- One of two crossing leg frames under a shower seat; this one must pass beneath its neighbour.
- Datum: the crossing, at the level of the seat's groove floor.
- Neighbour at the crossing: a 25 mm tube, top at datum level, with a 1.5 mm nut flange under it. One M6 screw ties the two.
- Away from the crossing this frame lies in a seat groove for 25 mm tube, top at datum level. M6 screws go up into the seat at 134 mm (front) and 143 mm (rear). The rear screw first passes a 22 mm back tube, which crosses under this one 111 mm from the chair's middle.
- Leg axes splay 6 degrees and meet the floor, 371 mm down, at 248 mm (front) and 282 mm (rear). The sliding lower legs have a 25.6 mm bore.
- An 8 mm locking button stands 117 mm up each leg from the floor, facing the crossing. Its spring and a plug sit in this tube's 22 mm bore, which ends 76 mm up the leg.
- Carries 735 N at the crossing, worst with the legs drawn out and the soles 261 and 295 mm away. Hot, soapy water; the seat moves 0.6 mm at each screw as it warms.
- 60,000 a year.

The neighbour fills the groove at the crossing, so this tube must dip 26.5 mm: 25 mm of tube plus the 1.5 mm flange. Denting it would thin the section where bending is greatest. Cranking keeps the tube round.

The dip has a flat 70 mm long between corner points and slopes of 24 degrees. All six bends share one 50 mm radius, so one bending tool does the whole frame. The tube is bent in temper T4 and aged to T6 afterwards, as T6 would crack at this radius. The dip's last bends end about 25 mm short of the front screw's slot, which keeps the hole on straight tube.

The tube is anodised 6061-T6, 25 x 2 mm. With its 6.4 mm screw hole it keeps about 520 mm³, and 735 x 0.261 x 0.295 / 0.556 = 102 N m gives 196 MPa in this extreme case, under the 240 MPa yield. A 1.5 mm wall would keep only about 420 mm³ and reach 242 MPa, just over yield. That round hole locates the frame. The seat screws pass 6.6 x 8.6 mm slots along the tube, which leave room for the seat to grow.

The 2 mm wall leaves a 21 mm bore, too narrow for the plug and the button's spring. So each end is bored out to 22 mm before the tube is bent, up to 190 mm along the leg; the spring's top is at 178 mm. The wall there is 1.5 mm, which is enough: the leg bends by at most 390 N x 33 mm = 13 N m, against 102 N m at the crossing.

The part in CadQuery (millimetres):

```python
"""Lower frame. The origin is on the floor under the crossing, 371 mm below the datum; x runs toward the rear leg."""

from math import copysign, cos, radians, sin, tan
import cadquery as cq

SEAT_Z = 386
SEAT_FLOOR = 15
FRAME_D, FRAME_ANGLE, SPLAY, BEND_R = 25, 39, 6, 50
FRAME_SPAN, CROSSING = 530, 17  # from sole to sole; they cross this far ahead of their middles, so that the rear feet stand wider than the front ones
TUBE_WALL = 2
FRONT_SCREW_R = 134  # nearer than the rear screw, so that a frame fits one way round
CRANK_ANGLE, CRANK_AT = 24, 35
HOLE_D = 8.5
HOLE_FIRST = 117
FRAME_END = 76
END_BORE, BORE_TOP = 22, 190  # the ends are bored out for the spring and the plug, up to this height along the leg
BACK_X = 111
SCREW_HOLE = 6.4
SLOT_W, SLOT_L = 6.6, 8.6  # one round hole locates a tube; slots along it leave room for the shell to grow in hot water
FLANGE_T = 1.5
FRAME_TOP = SEAT_Z - SEAT_FLOOR
FRAME_Z = FRAME_TOP - FRAME_D / 2
REACHES = (CROSSING - FRAME_SPAN / 2, CROSSING + FRAME_SPAN / 2)  # front and rear sole
CRANK = FRAME_D + FLANGE_T  # the centre nut sits in the upper frame, with its flange between the two
REAR_SCREW_R = BACK_X / cos(radians(FRAME_ANGLE))


def on_leg(reach, s):
    """The point s up a leg's centre line from its sole."""
    lean = s * sin(radians(SPLAY))
    return cq.Vector(reach - copysign(lean, reach), 0, s * cos(radians(SPLAY)))


# Corners of the centre line, from the front leg to the rear leg
knee = FRAME_Z / cos(radians(SPLAY))
front, rear = [[on_leg(reach, s) for s in (FRAME_END, knee)] for reach in REACHES]
low, top_at = FRAME_Z - CRANK, CRANK_AT + CRANK / tan(radians(CRANK_ANGLE))
crank = [cq.Vector(x, 0, z) for x, z in [(-top_at, FRAME_Z), (-CRANK_AT, low), (CRANK_AT, low), (top_at, FRAME_Z)]]
corners = front + crank + rear[::-1]
path = cq.Wire.makePolygon(corners).fillet(BEND_R)

tube = (
    cq.Workplane(cq.Plane(corners[0], (0, 1, 0), corners[1] - corners[0]))
    .circle(FRAME_D / 2)
    .circle(FRAME_D / 2 - TUBE_WALL)
    .sweep(path)
)

# Screw holes pass both walls
slots = (
    cq.Workplane("XY", origin=(0, 0, FRAME_Z))
    .pushPoints([(-FRONT_SCREW_R, 0), (REAR_SCREW_R, 0)])
    .slot2D(SLOT_L, SLOT_W)
    .extrude(FRAME_D, both=True)
)
screw = cq.Workplane("XY", origin=(0, 0, low)).circle(SCREW_HOLE / 2).extrude(FRAME_D, both=True)
tube = tube.cut(slots).cut(screw)

# Each end is bored out, from the top of the bore down through the tube's end
for reach in REACHES:
    top = on_leg(reach, BORE_TOP)
    bore = (
        cq.Workplane(cq.Plane(top, (0, 1, 0), on_leg(reach, 0) - top))
        .circle(END_BORE / 2)
        .extrude(BORE_TOP)
    )
    tube = tube.cut(bore)

# A button's hole passes one wall, on the inner side of the leg
for reach in REACHES:
    inward = cq.Vector(-copysign(cos(radians(SPLAY)), reach), 0, -sin(radians(SPLAY)))
    button = (
        cq.Workplane(cq.Plane(on_leg(reach, HOLE_FIRST), (0, 1, 0), inward))
        .circle(HOLE_D / 2)
        .extrude(FRAME_D)
    )
    tube = tube.cut(button)

result = tube
```
